Settings on an outdoor inverter are made with six push keys. Design the key cap that passes a finger's push to a silicone dome. Each unit has six, so 180,000 are needed a year.

Distances are from the back face of the 2.5 mm front panel.
- Panel opening: 21.5 x 10, corner radius 1.75. Openings are spaced 23.8 x 12.4.
- Stand 1 mm proud at rest and travel 1 mm.
- The silicone mat's face lies 4 mm behind the panel. Its dome is 8.4 wide at the foot and 4.4 at the top, and stands, when free, to 0.7 behind the panel. It should be pressed 0.3 at rest, so that the key does not rattle.
- Dome force is about 3 N, still to be tested. A harder push must not land on the dome.
- The cap must not come out forward. Rain can reach it; the mat does the sealing.

The panel itself guides and retains the cap, so it needs no hinge or clip. It is moulded in PC-ABS V0.

The front is 21 x 9.5, which leaves 0.25 all round in the opening. It is 3.5 high: 2.5 for the panel and 1 proud. Behind the panel the cap widens to 23 x 11.5, so 0.75 catches on each side. Neighbouring caps still clear each other by at least 0.8.

This wider part runs back as a skirt 3 mm deep. The mat lies at 4, so the skirt lands on it after 1 mm and takes any harder push. Inside, the skirt measures 20.4 x 8.9 at its foot and clears the 8.4 dome.

The dome meets the cap 1 mm behind the panel, which gives the 0.3 preload. A solid cap would be 4.5 thick there and would sink. Two pockets bring the walls to about 1.5, and the 1 mm rib left between them bears on the dome.

The part in CadQuery (millimetres):

```python
"""Key. z = 0 is the flange's face, behind the cover."""

import cadquery as cq

DRAFT = 1


def row(count, pitch, middle=0):
    return [middle + pitch * (k - (count - 1) / 2) for k in range(count)]


def grid(xs, ys=(0,)):
    return [(x, y) for x in xs for y in ys]


WALL = 2.5
RECESS_Y = 5
CONTROLS_R = 1.5
KEY = (21, 9.5)
KEY_TRAVEL = 1
KEY_PROUD = 1
KEYMAT = (78, 31, 1)
KEY_FLANGE, KEY_POCKETS, KEY_POCKET = 1, grid(row(2, 9.5)), (8.5, 6.5, 0.5, 3)
DISPLAY_Y = 12.5


def rounded(w, h, r):
    return cq.Sketch().rect(w, h).vertices().fillet(r)


def block(w, h, r, height, draft=DRAFT):
    """A drafted block that stands on z = 0."""
    return cq.Workplane("XY").placeSketch(rounded(w, h, r)).extrude(height, taper=draft)


skirt = DISPLAY_Y - KEYMAT[2] - KEY_TRAVEL - RECESS_Y - WALL

flange = (
    cq.Workplane("XY", origin=(0, 0, -skirt))
    .placeSketch(rounded(*[size + 2 * KEY_FLANGE for size in KEY], CONTROLS_R))
    .extrude(skirt)
)
recess = block(KEY[0] - 0.6, KEY[1] - 0.6, 0.5, skirt - KEY_FLANGE).translate((0, 0, -skirt))

result = (
    block(*KEY, CONTROLS_R, WALL + KEY_PROUD)
    .faces(">Z")
    .edges()
    .fillet(0.6)
    .union(flange)
    .cut(recess)
)
for x, y in KEY_POCKETS:
    result = result.cut(block(*KEY_POCKET).translate((x, y, -KEY_FLANGE)))
```
